A cabinet shelf is a 12 mm plywood panel with a strip along its front edge and another along its rear. Design the strip.

1. The shelf rests by its strips on four steel pins, 5 mm across. They stand 8.5 out of side walls 423 apart, and each has a collar 1.5 thick against the wall.
2. The strip must keep the pins from working out of their holes, yet lift off freely when the shelf is moved.
3. The shelf carries 15 kg, half on each strip, and may sag 2 mm.
4. The strip covers the panel's edge and is flush with its upper face.
5. The door's rear face is 12 mm in front of the panel's edge and must not be touched.

There are eight in a cabinet, so 16,000 a year.

The strip is the shelf's beam as well as its trim, so it is taller than the panel: 19 mm, with 7 mm hanging below. It is solid acacia, 10 deep, which keeps it 2 mm off the door.

Alone, at 10,000 MPa, it would sag 5 × 74 × 419³/(384 × 10,000 × 5716) = 1.2 mm under its half of the load. The panel glued behind it takes a share. Bending stress is about 6.5 MPa.

At 419 long it ends 0.5 mm from the collar at each side. The shelf can slide that far either way, so a pin can creep out 1 mm at most, and at least 6 mm of it stays under the strip. The shelf still lifts straight up.

At this number the piece should need almost no work: planed strip, cut to length, with its front edges eased by 1 mm. It has no holes; glue holds it to the panel.

The part in CadQuery (millimetres):

```python
"""Shelf lip. One on each long edge; they are the beams that lie on the pins."""

import cadquery as cq

PLAY = 0.5
EASE = 1
PARTITION_T = 15
SUPPORT_COLLAR_T = 1.5
WIDTH = 1499
OVERHANG = 26
POST_W = 76
LIP = 19
SPAN = WIDTH - 2 * (OVERHANG + POST_W)
BAY = (SPAN - 2 * LIP) / 3
SHELF_LIP_D = 10
SHELF_W = SPAN / 2 - BAY / 2 - PARTITION_T - 2 * (SUPPORT_COLLAR_T + PLAY)

lip = (
    cq.Workplane("XY", origin=(0, 0, -LIP))
    .box(SHELF_W, SHELF_LIP_D, LIP, centered=(True, False, False))
    .faces("<Y")
    .edges()
    .chamfer(EASE)
)

result = lip
```
